- Common foot of two screw lifts, at y −44 and y 56. Datum: robot's centre, x across, y lengthwise.
- Each column, centre x 55: M5 screws at (−10.5, 15.5) and (10.5, −15.5) from its centre; a 5 mm dowel at (−10.5, −15.5); a diamond pin, head 4.45, at (10.5, 15.5).
- Each screw bearing, x 131: spigot 24.97 mm; four M4 screws on a 38 mm circle, at 45 degrees.
- Each NEMA 23 motor, x −4: slides 8 mm toward the bearing and 2 mm away.
- Each stop buffer: M4 stud, x 98.
- Two guard bars: M4 at (162.5, 72.5) and (162.5, 107.5).
- Six M5 spacers below: (−32, −80), (−32, 96), (82, −80), (82, 96), (160, −80), (160, 36).
- A cable chain dips through at x 51 to 149, y ±12.
- Room: x −45 to 182, y ±150.
- Screw thrust 450 N a lift. 40 a year.

Everything that must stay in line (column, screw and motor) meets here, so one plate carries it all and one jig drills, reams and taps it. It is 4.76 mm mild steel, laser cut and zinc plated.

The worst load is a screw pushing down with 450 N while its column pulls up. Taken as a cantilever from the column's face, 61 mm away, on the 75 mm strip beside the chain's slot, that is about 96 MPa. The spacers lower it further.

The dowel's hole is reamed to 5.03 mm, so the pin still slips in after plating. The diamond pin's is 4.53 mm; it only stops the column from turning, so it does not fight errors in the pins' distance. The spigots get 25 mm holes.

The motors' pilots and screws run in slots with 10 mm of slide, to slip the belt on and tighten it. A 108 x 29 mm slot clears the chain, and a small ear reaches out to the further guard bar.

The part in FreeCAD (millimetres):

```python
"""Lift plate. Both lifts stand on it, dowels and spigots in reamed holes; the motors slide in slots to take and tighten their belts."""

import math
import FreeCAD as App
import Part
from FreeCAD import Vector

SIDES = (-1, 1)
CLEARANCE = {3: 3.4, 4: 4.5, 5: 5.5, 6: 6.6, 8: 9}
PLATE = 4.76
SLAB = 7.94


def sin(degrees):
    return math.sin(math.radians(degrees))


def cos(degrees):
    return math.cos(math.radians(degrees))


def four(x, y):
    """The corners of a rectangle about the origin."""
    return [(a * x, b * y) for a in SIDES for b in SIDES]


def around(radius, angles):
    return [(radius * cos(a), radius * sin(a)) for a in angles]


def shifted(points, x, y):
    return [(x + u, y + v) for u, v in points]


PROFILE = 30
PORT_X = 10.5
PORT_Y = 15.5
COLUMN_PORTS, DOWEL_PORTS = [[(side * PORT_X, side * way * PORT_Y) for side in SIDES] for way in SIDES]  # two screws, a dowel and a diamond pin at the foot, four screws at the top
DOWEL_SEAT = 5.03  # in the lift plate, reamed over size: the pins slip in once it is zinc plated
DIAMOND_STEP = 0.5  # its head takes a smaller hole than its shank, which is thus shut in
DIAMOND_SEAT = DOWEL_SEAT - DIAMOND_STEP
LIFTS = {"Upper": (-44, 1080, 10), "Lower": (56, 810, 5)}  # y, stroke, height above the lowest as drawn
LIFT_PLAN, LIFT_EAR, CHAIN_SLOT = (-42, 170, -90, 104), (148, 114), (46, 154, 14.5)  # the ear carries a guard bar, and the upper chain dips through the slot
LIFT_STANDOFFS = [(x, y) for x in (-32, 82) for y in (-80, 96)] + [(160, -80), (160, 36)]
COLUMN_X, SCREW_X, BELT_CENTRES = 55, 131, 135
BELT_ADJUST = (-2, 8)
MOTOR_X = SCREW_X - BELT_CENTRES
MOTOR_PITCH = 23.57
MOTOR_PILOT = 38.1
BLOCK_TOP = 28
CARRIAGE_X = COLUMN_X + PROFILE / 2 + BLOCK_TOP
CARRIAGE_W = 60
SPIGOT_D = 25
HOUSING_SCREWS = around(19, (45, 135, 225, 315))
GUARD_X = 162.5
GUARD_GAP = 11
GUARD_FACE = 12
ARM_Y = LIFTS["Lower"][0] + CARRIAGE_W / 2 + SLAB / 2
GUARDS = [(GUARD_X, ARM_Y + side * (GUARD_GAP / 2 + GUARD_FACE)) for side in SIDES]


def holes(points, diameter):
    """Cutters for round holes through the plate."""
    return [Part.makeCylinder(diameter / 2, PLATE + 2, Vector(x, y, -1)) for x, y in points]


def slot(x, y, length, diameter):
    """Cutter for a slot along x, its length taken between the end centres."""
    a, r = length / 2, diameter / 2
    p1, p2 = Vector(x - a, y - r, -1), Vector(x + a, y - r, -1)
    p3, p4 = Vector(x + a, y + r, -1), Vector(x - a, y + r, -1)
    wire = Part.Wire([
        Part.LineSegment(p1, p2).toShape(),
        Part.Arc(p2, Vector(x + a + r, y, -1), p3).toShape(),
        Part.LineSegment(p3, p4).toShape(),
        Part.Arc(p4, Vector(x - a - r, y, -1), p1).toShape(),
    ])
    return Part.Face(wire).extrude(Vector(0, 0, PLATE + 2))


def plate_between(x0, x1, y0, y1, corner):
    box = Part.makeBox(x1 - x0, y1 - y0, PLATE, Vector(x0, y0, 0))
    return box.makeFillet(corner, [e for e in box.Edges if e.BoundBox.ZLength > PLATE / 2])


slide = BELT_ADJUST[1] - BELT_ADJUST[0]
plate = plate_between(*LIFT_PLAN, 8)
plate = plate.fuse(plate_between(LIFT_EAR[0], LIFT_PLAN[1], 0, LIFT_EAR[1], 4)).removeSplitter()

cutters = [plate_between(*CHAIN_SLOT[:2], -CHAIN_SLOT[2], CHAIN_SLOT[2], 4)]
cutters += holes(LIFT_STANDOFFS, CLEARANCE[5])
cutters += holes(GUARDS, CLEARANCE[4])
for y, *_ in LIFTS.values():
    motor_x = MOTOR_X + sum(BELT_ADJUST) / 2
    cutters.append(slot(motor_x, y, slide, MOTOR_PILOT + 0.5))
    for u, v in shifted(four(MOTOR_PITCH, MOTOR_PITCH), motor_x, y):
        cutters.append(slot(u, v, slide, CLEARANCE[5]))
    cutters += holes(shifted(COLUMN_PORTS, COLUMN_X, y), CLEARANCE[5])
    cutters += holes(shifted(DOWEL_PORTS[:1], COLUMN_X, y), DOWEL_SEAT)
    cutters += holes(shifted(DOWEL_PORTS[1:], COLUMN_X, y), DIAMOND_SEAT)
    cutters += holes([(SCREW_X, y)], SPIGOT_D)
    cutters += holes([(CARRIAGE_X, y)], 4)
    cutters += holes(shifted(HOUSING_SCREWS, SCREW_X, y), 4.2)

result = plate.cut(cutters)
Part.show(result)
```
